- Closes the top of a drone's motor pod beneath the rotor, and lets cooling air down to the motor.
- Datum: rotor axis, z 0 on the pod's top face, mm.
- Pod: top face 14.0 across, with a spigot 11.6 across and 1.5 high. Three air holes of 1.4 lie on a 3.6 radius inside it.
- A bearing housing, 5.0 to 5.1 across, rises through the middle. The bearing's top face is at z 4.7 and must stay the highest fixed point, because a feeler gauge is laid on it.
- The turning hub's underside is at z 4.8.
- It carries only the rotor's downwash and handling.
- Four on each drone, 1,200,000 a year.

The height is settled by the feeler: the cap's top is at z 4.4, 0.3 mm below the bearing and 0.4 mm below the hub. I mould it in ABS as a shallow cup, 13.7 mm across at the rim, so it sits inside the pod's edge.

A recess of 11.65 mm fits over the spigot with 0.05 mm of play and centres the cap for gluing. The wall round it is about 1 mm, and so is the top. The middle hole is 5.3 mm, clear of the bearing housing, so the cap puts no load on the bearing.

Six holes of 1.4 mm on a 4.2 mm radius take in the downwash. They have twice the area of the pod's three holes, so the cap isn't the narrow point. The hollow between lets the air find the pod's holes whatever way round the cap is glued. The top edge is rounded by 1.4 mm.

CAD program (CadQuery, mm):

```python
"""Motor cap. The pod's top face, the brief's z 0, lies at z = POD_H (12.1) here."""

import math
import cadquery as cq

WALL = 1.0
DRAFT = 1.0
RIB_DRAFT = 0.6
POD_H = 12.1
CAP_D, CAP_TOP, SPIGOT_D, SPIGOT_H = 13.7, 16.5, 11.6, 1.5
AIR_CIRCLES, AIR_HOLE_R, AIR_HOLES = (3.6, 4.2), 0.7, 6  # through pod and cap to the motor
HOUSING_D = 5  # of the bushes


def slope(angle):
    return math.tan(math.radians(angle))


def peg(d, root, tip, draft=RIB_DRAFT):
    """A drafted boss, or the pin of a hole, of diameter d at its tip."""
    height = tip - root
    cone = cq.Solid.makeCone(d / 2 + height * slope(draft), d / 2, height, cq.Vector(0, 0, root))
    return cq.Workplane(obj=cone)


base = cq.Workplane("XY", origin=(0, 0, POD_H))

cap = (
    peg(CAP_D - 0.1, POD_H, CAP_TOP, DRAFT)
    .faces(">Z").edges().fillet(1.4)
    .faces("<Z").edges().chamfer(0.3)
    .cut(base.circle((SPIGOT_D + 0.05) / 2).extrude(SPIGOT_H + 0.1))
    .cut(peg(SPIGOT_D - 0.1, POD_H, CAP_TOP - WALL))
    .cut(base.circle((HOUSING_D + 0.3) / 2).extrude(CAP_TOP - POD_H))
    .cut(
        base.polarArray(AIR_CIRCLES[1], 0, 360, AIR_HOLES)
        .circle(AIR_HOLE_R)
        .extrude(CAP_TOP - POD_H)
    )
)

result = cap
```
